This beam carries the rear guide rail of a woodworking machine's travelling gantry, 120 a year. It runs 4745 mm between two end plates that are welded to it, and its top lies 580 mm above the floor. Two flat bars are welded along the top: the rail's, 25 to 75 mm in from the rear face, and a gear rack's, 90 to 130 mm in. Feet support it at 40, 955, 2875 and 4705 mm from the left end. Four 10 mm ribs, welded to its underside and front face 910, 1870, 2830 and 3790 mm from the left end, tie it to the rest of the machine's frame and hold it down. Two carriages pull the rail up with 12.6 kN in all as they travel. A 2 mm cable tray hangs on the rear face by four M6 screws, 162 mm below the top and 110, 730, 1350 and 1970 mm from the left end. There are 300 mm of height free below the top.

A long straight member with a moving load and welds on several faces suits a standard hollow section: 150 x 250 x 8 in S355, sawn to 4745 mm. Standing on edge it has about 5.0 x 10⁷ mm⁴. Even with one rib left out and all 12.6 kN pulling up midway between its neighbours, 1920 mm apart, it bends only 0.18 mm.

The width follows from the two bars on top. With 16 mm corner radii the flat runs from 16 to 134 mm, and with the more usual 20 mm from 20 to 130, so both bars, from 25 to 130 mm, lie fully on it. The rail sits 25 mm off the tube's middle, and its pull flexes the top wall. A 6 mm wall would see (8/6)² = 1.8 times the bending stress beside the welds, so I keep 8.

That wall also gives the tray's M6 threads 8 mm of engagement. They are tapped straight through, without nuts inside a closed tube.

The model, in CadQuery:

```python
"""Rear spine."""

import cadquery as cq


def about(middle, size):
    return middle - size / 2, middle + size / 2


def onward(start, size):
    return tuple(sorted((start, start + size)))


def spaced(middle, pitch, count):
    return [middle + (k - (count - 1) / 2) * pitch for k in range(count)]


class Span:
    """The room that a piece takes in the machine; the piece's origin is its middle."""

    def __init__(self, x, y, z):
        self.x, self.y, self.z = x, y, z
        self.size = tuple(b - a for a, b in (x, y, z))
        self.mid = cq.Vector(*((a + b) / 2 for a, b in (x, y, z)))


RAIL_35_TOP = 48
RIB_T, RIB_PITCH, RIB_COUNT = 10, 960, 4
RIB = Span(about(-1700, RIB_T), (50, 2230), (110, 560))
RIB_XS = [RIB.mid.x + k * RIB_PITCH for k in range(RIB_COUNT)]
END_PLATE = Span(about(RIB_XS[-1] + RIB_PITCH, RIB_T), (0, RIB.y[1]), (RIB.z[0], 680))
SPINE_WALL = 8
FRONT_SPINE = Span((-2610, END_PLATE.x[0]), about(1715, 150), (330, 580))
REAR_SPINE = Span(FRONT_SPINE.x, about(2155, 150), FRONT_SPINE.z)
GROUND = 0.5
FRONT_PAD = Span((-2605, 2045), onward(FRONT_SPINE.y[0] + 20, 100), onward(FRONT_SPINE.z[1], 20 - GROUND))
SKIN_T = 2
X_RAIL_Z = FRONT_PAD.z[1]
SADDLE = Span((-2130, -1330), (1640, REAR_SPINE.y[1]), onward(X_RAIL_Z + RAIL_35_TOP, 20 - GROUND))

X_CHAIN_RADIUS = 165
X_CHAIN_LIFT = SKIN_T + 0.5  # of the laid run, over what carries the anchor
X_TRAY = Span((-2580, -560), onward(REAR_SPINE.y[1], 196), (SADDLE.z[1] - 2 * X_CHAIN_RADIUS - X_CHAIN_LIFT - SKIN_T, 440))

# M6 x 12 screws of the tray
SCREW_D, SCREW_PITCH, SCREW_LENGTH = 6, 1, 12
X_TRAY_SEATS = [(x, SKIN_T - X_TRAY.size[1] / 2, 32) for x in spaced(0, 620, 4)]


def box_section(length, width, height, wall):
    """A hollow section to EN 10219."""
    inside = (
        cq.Workplane("XY")
        .box(length, width - 2 * wall, height - 2 * wall)
        .edges("|X")
        .fillet(wall)
    )
    return cq.Workplane("XY").box(length, width, height).edges("|X").fillet(2 * wall).cut(inside)


def tap(seats):
    """Tapped holes for the screws, three pitches deeper than their tips."""
    return (
        cq.Workplane("XZ", origin=(0, seats[0].y, 0))
        .pushPoints([(seat.x, seat.z) for seat in seats])
        .circle(SCREW_D / 2)
        .extrude(SCREW_LENGTH + 3 * SCREW_PITCH)
    )


def make_rear_spine():
    seats = [X_TRAY.mid + cq.Vector(*seat) - REAR_SPINE.mid for seat in X_TRAY_SEATS]
    return box_section(*REAR_SPINE.size, SPINE_WALL).cut(tap(seats))


result = make_rear_spine()
```
